This link joins a robot's shoulder to its elbow, 1,075 mm apart; 3,000 a year, in coolant mist. From the shoulder axis (x to the elbow, y along the axis), the shoulder reducer's 290 mm carrier bears at y = 105 with twelve M16 threads on a 230 mm circle, and the elbow reducer's 245 mm carrier at y = 200 with twelve on 195 mm. A balancer eye 42 mm wide pulls with 23 kN on a 40 mm pin, 258 mm from the shoulder axis at 93° from x, centred on y = 165. Stop blocks strike radial faces 213 mm from the shoulder axis at 128.5° and −52°, with about 300 kN, and 240 mm from the elbow axis at 210° and 158.5°, with 150 kN. Weights of 4.5 kN hang in the plane y = 0, the elbow's drum, 414 mm across, turns below y = 189, its gear case swings past the arm with its face at y = 142, and the maker's tools reach 200 mm deep.

The weights hang 240 mm beside the arm's middle, so they twist it with 4.5 · 0.24 = 1.1 kN m besides bending it. A closed box resists both. It is a cored sand casting in ductile iron, 277 × 180 mm at mid-length with walls of 11 to 14 mm.

- **Ends:** each reducer bears on a floor 30 mm thick. The screws go in from the open far side at y = 335. That puts the shoulder's floor exactly 200 mm down, at the tools' limit.
- **Crank:** two lugs, 46 mm apart, hold the balancer's pin on both sides of its eye.
- **Stops:** the struck faces lie radially, so the blocks meet them squarely or nearly so. The shoulder's two are milled; the elbow's two are cast notches, 1.5° off square for their draft, with walls of 20 mm behind them.
- **Elbow end:** a round relief makes room for the drum, and the core follows it to avoid a heavy lump.
- **Side pads:** two pads take optional stops. The one near the shoulder stands out to y = 143. With the elbow folded right under, the gear case would pass the other with only 1 mm to spare if it stood out as far, and two sand-cast faces can be out by more than that. So this pad stands out only to y = 146, which leaves 4 mm. Its threads are 8 mm deep, not 10 like the other's, as the drill would otherwise all but reach the hollow. The other's upper hole does break into it, as the drill goes 15 mm deep and the wall there is 14. A screw with thread sealant must close that hole against the coolant, even when no stop is fitted.

The model, in build123d:

```python
"""Lower arm."""

import math
from functools import cache
from typing import NamedTuple
from build123d import *

X, Y, Z = Vector(1, 0, 0), Vector(0, 1, 0), Vector(0, 0, 1)
HERE = Location()
ARM_LONG = 1075
SHEET = 3.04
DRAFT = 1.5
STOCK = 3  # on cast faces that are machined
LEAD_IN = 0.5
PLAY = 0.06
PITCH = {3: 0.5, 4: 0.7, 5: 0.8, 6: 1, 8: 1.25, 10: 1.5, 12: 1.75, 16: 2, 20: 2.5, 24: 3}
CLEARANCE = {3: 3.4, 4: 4.5, 5: 5.5, 6: 6.6, 8: 9, 10: 11, 12: 13.5, 16: 17.5, 20: 22}
HEAD = {3: (5.5, 2.5), 4: (7, 3), 5: (8.5, 4), 6: (10, 5), 8: (13, 6), 10: (16, 8), 12: (18, 10), 16: (24, 14), 20: (30, 17)}  # ISO 4762: head, key


def facing(at, up, x=None):
    """A place whose z points along up."""
    return Location(Plane(origin=at, x_dir=x or (Y if abs(up.X) > 0.9 else X), z_dir=up))


def polar(r, angle):
    return r * math.cos(math.radians(angle)), r * math.sin(math.radians(angle))


def ring(count, d, at=HERE, start=None):
    """Places on a bolt circle; they straddle the x axis unless start says otherwise."""
    first = 180 / count if start is None else start
    return [at * Pos(*polar(d / 2, first + 360 * k / count)) for k in range(count)]


def spots(points, at=HERE):
    return [at * Pos(*p) for p in points]


def corners(x, y):
    return [(x, y), (-x, y), (-x, -y), (x, -y)]


def up(z):
    return Pos(0, 0, z)


def down(z):
    return Pos(0, 0, z) * Rot(180, 0, 0)


class Holes(NamedTuple):
    """Like holes; each place lies in the mouth, with z pointing out. kind: drill, tap or ream; fine: a fine pitch; passage: how far the drill goes on."""
    places: list
    d: float
    depth: float
    kind: str = "drill"
    fine: float = 0
    passage: float = 0

    def at(self, where):
        return self._replace(places=[where * p for p in self.places])

    @property
    def pitch(self):
        return self.fine or PITCH[self.d]

    @property
    def pilot(self):
        """Diameter and depth of the drill."""
        if self.kind == "tap":
            return round(self.d - self.pitch + 0.001, 1), self.passage or self.depth + 3 * self.pitch
        return (self.d - (0.2 if self.d <= 13 else 0.5), self.depth) if self.kind == "ream" else (self.d, self.depth)


def grease_ports(places, passage=0, depth=12):
    """For collar plugs, M12 x 1.5. Each reducer has a port on either side of it, so that new grease drives the old through and out."""
    return Holes(places, 12, depth, "tap", 1.5, passage)


class Cut(NamedTuple):
    """Milled away above each place, to the height high: a circle (inner: what is hollow already) or a rectangle. fit: a seat's lead-in, on the radius and its angle."""
    places: list
    size: float | tuple
    high: float
    inner: float = 0
    fit: tuple = ()
    corner: float = 10

    def at(self, where):
        return self._replace(places=[where * p for p in self.places])


def seat(mouth, d, depth, inner=0, lead_in=(LEAD_IN, 45)):
    return Cut([mouth * up(-depth)], d, depth, inner, lead_in)


class Screws(NamedTuple):
    """Like cap screws; each place lies under a head. grip: what they pass before their thread; sunk: the counterbore's depth."""
    places: list
    m: int
    length: int
    grip: float
    sunk: float = 0

    def at(self, where):
        return self._replace(places=[where * p for p in self.places])

    @property
    def clear(self):
        return Holes([p * up(self.sunk) for p in self.places], CLEARANCE[self.m], self.sunk + self.grip + 1)

    @property
    def seats(self):
        return Cut(self.places, math.ceil(HEAD[self.m][0] * 1.1), self.sunk)

    @property
    def tapped(self):
        return Holes([p * up(-self.grip) for p in self.places], self.m, math.ceil(self.length - self.grip + 1.6 * PITCH[self.m]), "tap")


def cover_screws(places):
    """M6 screws through one sheet that lies on these places."""
    return Screws([p * up(SHEET) for p in places], 6, 12, SHEET)


class Reducer(NamedTuple):
    """z = 0 on the carrier's mounting face. carrier: diameter, length, bore; body and flange: diameter, from, to; o_ring: z of its groove;
    face_ring: bore and cord of the O-ring in the carrier's face."""
    carrier: tuple
    body: tuple
    flange: tuple
    o_ring: float
    face_ring: tuple
    ratio: float
    carrier_screws: Screws
    case_screws: Screws


def along_x(x, way=X):
    return facing((x, 0, 0), way)


def along_y(y, way=Y, x=0, z=0):
    return facing((x, y, z), way)


SHOULDER = Reducer((290, 135, 66), (328, 12, 130), (370, 30, 60), 68, (145, 3), 210, Screws(ring(12, 230, down(-30)), 16, 55, 30), Screws(ring(16, 350, down(30)), 12, 45, 30))
KNUCKLE = Reducer((245, 120, 66), (284, 12, 115), (325, 30, 60), 68, (145, 3), 219, Screws(ring(12, 195, down(-30)), 16, 55, 30), Screws(ring(16, 305, down(30)), 12, 55, 30))
KNUCKLE_AT = along_y(200, -Y)
BUSH = (40, 50, 40)
TIE_THICK, LONG_TIE_THICK = 4.76, 6.35  # of the bars that hold the robot's cables; three of the thinner are screwed to the arm
TIE_SCREWS, LONG_TIE_SCREWS = (Screws(spots([(-46, 0), (-24, 0)], up(thick)), 6, 14, thick) for thick in (TIE_THICK, LONG_TIE_THICK))
TIE_PAD = Cut([Pos(-30, 0)], (76, 44), STOCK + 2)
PIN_SCREWS = Screws(ring(3, 60, up(4), 0), 6, 16, 4, 7)
BALANCER_Y = 165
STOP_R = 213
STOP_Y = 120
STOP_LUG_Y = (95, 145)
STOP_FACES = [Rot(0, -angle, 0) * facing((STOP_R, STOP_Y, 0), side) for angle, side in ((128.5, -Z), (-52, Z))]  # on the arm, backward and forward; z points into it


def stop_flats(faces, side, long, between=STOP_LUG_Y):
    """The side of a cutter that comes from this side mills these faces, between two y."""
    floor, wide = between[side.Y < 0], 24
    normals = [(at * up(1)).position - at.position for at in faces]
    return Cut([facing(at.position + out * wide / 2 + Y * (floor - at.position.Y), side, out) for at, out in zip(faces, normals)], (wide, long), between[1] - between[0])


ARM_PARTING = 240
ARM_BACK = 335
ARM_ROWS = [(40, -150, 140, 150, 326), (170, -170, 117, 146, 330), (300, -172, 103, 146, 330), (430, -168, 108, 148, 330), (560, -164, 113, 150, 330),
            (690, -160, 118, 150, 330), (820, -157, 139, 150, 330), (950, -152, 182, 150, 328), (1080, -140, 200, 152, 322)]
ARM_ROOM_ROWS = [(60, -116, 106, 166, 310, 46), (190, -156, 100, 157, 318, 46), (320, -158, 90, 157, 319, 46), (450, -154, 96, 159, 319, 44), (580, -150, 101, 161, 319, 36),
                 (710, -146, 107, 164, 319, 30), (840, -143, 128, 165, 318, 26), (930, -139, 130, 166, 315, 26), (1020, -120, 100, 168, 306, 26)]
ARM_HUB = [(0, 109), (60, 109), (64, 102), (140, 102), (141, 94), (174, 94), (180, ARM_PARTING), (176, ARM_BACK + STOCK, 8), (0, ARM_BACK + STOCK)]
ARM_HEAD = [(0, 204), (60, 204), (64, 197), (118, 197), (119, 189), (150, 189), (152, 197), (212, 197, 6), (214, ARM_PARTING), (211, 310, 40), (174, 328), (172, ARM_BACK + STOCK), (0, ARM_BACK + STOCK)]
ARM_RELIEF = [(0, 120), (226, 120), (218, 206, 6), (0, 206)]  # room for the elbow's drum
ARM_NOTCH_FACES = [(210, -1), (158.5, 1)]  # from the elbow's axis, under and over the arm: the radial face of each notch meets one of the elbow's stops
ARM_NOTCHES = [[polar(200, angle), polar(380, angle), (-354, side * 230), (-90, side * 230)] for angle, side in ARM_NOTCH_FACES]
ARM_NOTCH_Y, ARM_WALL = (140, 191), 12
ARM_RELIEF_BACK, ARM_BUFFER_WALL = [(0, 120), (240, 120), (231, 220, 18), (140, 220), (124, 240), (0, 240)], 20
ARM_SCALLOP, ARM_SCALLOP_AT = [(0, 130), (190, 130), (140, 158, 60), (0, 158)], along_y(0, Y, 350, 170) * Rot(0, 0, -90)
ARM_FLOORS = (135, 230)
ARM_CUPS = ([(0, 138), (128, 138), (140, 122, 6), (163, 122, 8), (167, ARM_PARTING), (164, 312, 10), (140, 313), (140, 380), (0, 380)],
            [(0, 233), (111, 233), (128, 213, 8), (200, 213, 10), (199, 304, 32), (166, 312), (140, 313), (140, 380), (0, 380)])
ARM_ENDS = [HERE, Pos(ARM_LONG, 0, 0)]
CRANK_R, CRANK_ANGLE, LUG_R, LUG_THICK, LUG_GAP = 258, 93, 44, 28, 46
CRANK = polar(CRANK_R, CRANK_ANGLE)
LUG = [(-92, 120), (92, 120), (CRANK[0] + 38, CRANK[1] + LUG_R, 42), (CRANK[0] - 38, CRANK[1] + LUG_R, 42)]
EYE_PIN_AT = along_y(BALANCER_Y + LUG_GAP / 2 + LUG_THICK - STOCK, Y, *CRANK)
STOP_BLOCK_Y = 97
STOP_BLOCK = [(140, -100), polar(168, -53.7), (*polar(242, -53.3), 6), (190, -188, 20), (240, -216, 8), (288, -166, 8), (270, -100, 8)]
STOP_POCKET, STOP_POCKET_Y = [(166, -119, 12), (170, -168, 12), (197, -166, 20), (236, -188, 12), (267, -159, 12), (256, -119, 12)], (117, 220)  # cores the block out behind its nose
STOP_HEEL = [polar(168, 100), (*polar(236, 108), 4), (*polar(236, 129.5), 2), polar(168, 130)]  # beside the crank's inner lug
ARM_PADS = [(788, 146, -34, -8, 8), (314, 143, -114, 26, 10)]  # x, y, z, slant, depth of thread: for optional stops. The elbow's gear case passes the first, 4 away
ARM_PAD = (54, 96)
ARM_TIES = [facing((x, ARM_BACK, -20), Y, X * way) for x, way in ((330, -1), (540, 1), (750, 1))]
ARM_TIE_THREADS = TIE_SCREWS.tapped._replace(passage=20)  # drilled through into the dry hollow
ARM_COVER_SCREWS = cover_screws(ring(6, 310))
ARM_CUTS = [Cut([along_y(97, -Y)], 366, STOCK, 270), seat(along_y(97, -Y), SHOULDER.carrier[0] + PLAY, 8, 110), Cut([along_y(192, -Y, ARM_LONG)], 316, STOCK, 226),
            seat(along_y(192, -Y, ARM_LONG), KNUCKLE.carrier[0] + PLAY, 8, 110), Cut([end * along_y(ARM_BACK) for end in ARM_ENDS], 366, STOCK, 270),
            Cut([along_y(ARM_FLOORS[0])], 260, STOCK, 200), Cut([along_y(ARM_FLOORS[1], Y, ARM_LONG)], 226, STOCK, 164), *[TIE_PAD.at(tie)._replace(size=(92, 60)) for tie in ARM_TIES],
            Cut([EYE_PIN_AT], 82, STOCK), seat(EYE_PIN_AT, BUSH[0], 101), stop_flats([at * down(0) for at in STOP_FACES], -Y, 68)]
ARM_HOLES = [SHOULDER.carrier_screws.at(along_y(105, -Y)).clear, KNUCKLE.carrier_screws.at(ARM_ENDS[1] * KNUCKLE_AT).clear, PIN_SCREWS.at(EYE_PIN_AT).tapped,
             *[ARM_COVER_SCREWS.at(end * along_y(ARM_BACK)).tapped for end in ARM_ENDS], *[ARM_TIE_THREADS.at(tie) for tie in ARM_TIES],
             *[Holes([along_y(y, -Y, x, z) * Rot(0, 0, -slant) * Pos(0, s * 29) for s in (-1, 1)], 12, deep, "tap") for x, y, z, slant, deep in ARM_PADS],
             Holes([along_y(y, -Y, x, z - 36 * k) for x, y, z in ((367, 147, -52), (824, 150, 16)) for k in range(3)], 5, 4)]
ARM_PORTS = grease_ports([end * along_y(floor + STOCK) for end, floor in zip(ARM_ENDS, ARM_FLOORS)], 32)


def outline(points):
    """A face through (x, y) or (x, y, radius) corners."""
    marks = []
    for before, here, after in zip(points[-1:] + points[:-1], points, points[1:] + points[:1]):
        p, a, b = Vector(*here[:2]), Vector(*before[:2]), Vector(*after[:2])
        half = math.radians((a - p).get_angle(b - p)) / 2
        marks.append([p, (a - p).normalized(), (b - p).normalized(), half, here[2] / math.tan(half) if len(here) > 2 else 0])
    for m, n in zip(marks, marks[1:] + marks[:1]):
        if (share := (n[0] - m[0]).length / max(m[4] + n[4], 1e-9)) < 1:
            m[4], n[4] = m[4] * share, n[4] * share
    edges = []
    for (p, a, b, half, t), (q, c, _, _, s) in zip(marks, marks[1:] + marks[:1]):
        if t > 1e-4:
            r = t * math.tan(half)
            edges.append(Edge.make_three_point_arc(p + a * t, p + (a + b).normalized() * (r / math.sin(half) - r), p + b * t))
        if (p + b * t - q - c * s).length > 1e-4:
            edges.append(Edge.make_line(p + b * t, q + c * s))
    face = Face(Wire(edges))
    return face if face.normal_at().Z > 0 else outline(points[::-1])


def oblong(wide, high, r=0):
    return outline([(*p, r) for p in corners(wide / 2, high / 2)])


def band(inner_d, outer_d, start, end):
    return [(inner_d / 2, start), (outer_d / 2, start), (outer_d / 2, end), (inner_d / 2, end)]


def spun(profile, at=HERE):
    """The solid of an (r, z) profile about the z of at."""
    return at * Solid.revolve(Plane.XZ * outline(profile), 360, Axis.Z)


def turn(profile, at=HERE, mode=Mode.ADD):
    revolve(at * (Plane.XZ * outline(profile)), Axis.Z.located(at), mode=mode)


def drafted(face, at, high, edge=0, draft=DRAFT):
    """A face drawn up from at with draft, its top edge rounded."""
    solid = Solid.extrude_taper(face, (0, 0, high), draft)
    return at * (solid.fillet(edge, solid.faces().sort_by(Axis.Z)[-1].edges()) if edge else solid)


def side_block(points, start, end, edge=0, draft=DRAFT):
    """An (x, z) outline drawn from y = start to y = end with draft."""
    if end < start:
        return drafted(outline(points), along_y(start, -Y), start - end, edge, draft)
    return drafted(outline([(p[0], -p[1], *p[2:]) for p in points]), along_y(start), end - start, edge, draft)


def mill(*cuts):
    tools = []
    for cut in cuts:
        if isinstance(cut.size, tuple):
            tool = Solid.extrude(oblong(*cut.size, cut.corner), (0, 0, cut.high + 1))
        elif cut.fit:
            r, (wide, angle) = cut.size / 2, cut.fit
            tool = spun([(0, 0), (r, 0), (r, cut.high - wide / math.tan(math.radians(angle))), (r + wide, cut.high), (r + wide, cut.high + 1), (0, cut.high + 1)])
        else:
            tool = spun(band(cut.inner, cut.size, 0, cut.high + 1))
        tools += [place * tool for place in cut.places]
    if tools:
        add(tools, mode=Mode.SUBTRACT)


def drill(*groups):
    tools = []
    for holes in groups:
        r, (pilot, deep) = holes.d / 2, holes.pilot
        after = {"tap": [(r, -holes.depth), (pilot / 2, -holes.depth)], "ream": [(r, -deep)], "drill": []}[holes.kind]
        tool = spun([(0, STOCK), (r, STOCK), *after, (pilot / 2, -deep), (0, -deep - 0.3 * pilot)])
        tools += [place * tool for place in holes.places]
    add(tools, mode=Mode.SUBTRACT)


def section(x, points):
    """A loft's section across x, with blended corners."""
    edges = (along_x(x) * outline(points)).outer_wire().edges()
    return Wire([Edge.make_bezier(e @ 0, e @ 0 + (e % 0) * (0.35 * e.length), e @ 1 - (e % 1) * (0.35 * e.length), e @ 1) if e.geom_type == GeomType.CIRCLE else e for e in edges])


def arm_section(x, z0, z1, y0, y1, r):
    """Widest at the parting; the upper edges are rounder than the lower."""
    near, far = (abs(y - ARM_PARTING) * math.tan(math.radians(3)) for y in (y0, y1))
    return section(x, [(y0, z0 + near, r * 0.6), (ARM_PARTING, z0), (y1, z0 + far, r * 0.6), (y1, z1 - far, r), (ARM_PARTING, z1), (y0, z1 - near, r)])


@cache
def arm_skin():
    with BuildPart() as skin:
        add(Solid.make_loft([arm_section(*row, 58) for row in ARM_ROWS]))
        turn(ARM_RELIEF, along_y(0, Y, ARM_LONG), Mode.SUBTRACT)
        turn(ARM_SCALLOP, ARM_SCALLOP_AT, Mode.SUBTRACT)
        add([ARM_ENDS[1] * side_block(notch, *ARM_NOTCH_Y, 3) for notch in ARM_NOTCHES], mode=Mode.SUBTRACT)
        turn(ARM_HUB, along_y(0))
        turn(ARM_HEAD, along_y(0, Y, ARM_LONG))
        for y in (BALANCER_Y - LUG_GAP / 2, BALANCER_Y + LUG_GAP / 2 + LUG_THICK):
            extrude(along_y(y, -Y) * outline(LUG), LUG_THICK)
        add(side_block(STOP_BLOCK, ARM_PARTING, STOP_BLOCK_Y, 2, 1))
        add(side_block(STOP_HEEL, BALANCER_Y - LUG_GAP / 2, STOP_BLOCK_Y, draft=1))
        add([drafted(oblong(ARM_PAD[0] + 10, ARM_PAD[1] + 10, 22), along_y(y + 16, -Y, x, z) * Rot(0, 0, -slant), 16, draft=20) for x, y, z, slant, _ in ARM_PADS])
        add([drafted(oblong(74, 44, 14), tie * Pos(-31, 0, -12), 12 + STOCK, draft=15) for tie in ARM_TIES])
    return skin.part


@cache
def arm_room():
    with BuildPart() as room:
        add(Solid.make_loft([section(x, [(y0, z0, r), (y1, z0, r), (y1, z1, 46), (y0, z1, 46)]) for x, z0, z1, y0, y1, r in ARM_ROOM_ROWS]))
        turn(ARM_SCALLOP, ARM_SCALLOP_AT * up(ARM_WALL), Mode.SUBTRACT)
        turn(ARM_RELIEF_BACK, along_y(0, Y, ARM_LONG), Mode.SUBTRACT)
        for notch, (angle, side) in zip(ARM_NOTCHES, ARM_NOTCH_FACES):
            x, z = polar(ARM_BUFFER_WALL, angle + side * 90)
            add(Pos(ARM_LONG + x, ARM_WALL, z) * side_block(notch, *ARM_NOTCH_Y, ARM_WALL), mode=Mode.SUBTRACT)
        add(side_block(STOP_POCKET, STOP_POCKET_Y[1], STOP_POCKET_Y[0], 8))
        for end, cup in zip(ARM_ENDS, ARM_CUPS):
            turn(cup, end * along_y(0))
    return room.part


with BuildPart() as arm:
    add(arm_skin())
    add(arm_room(), mode=Mode.SUBTRACT)
    mill(*ARM_CUTS)
    drill(ARM_PORTS, *ARM_HOLES)

result = arm.part
```
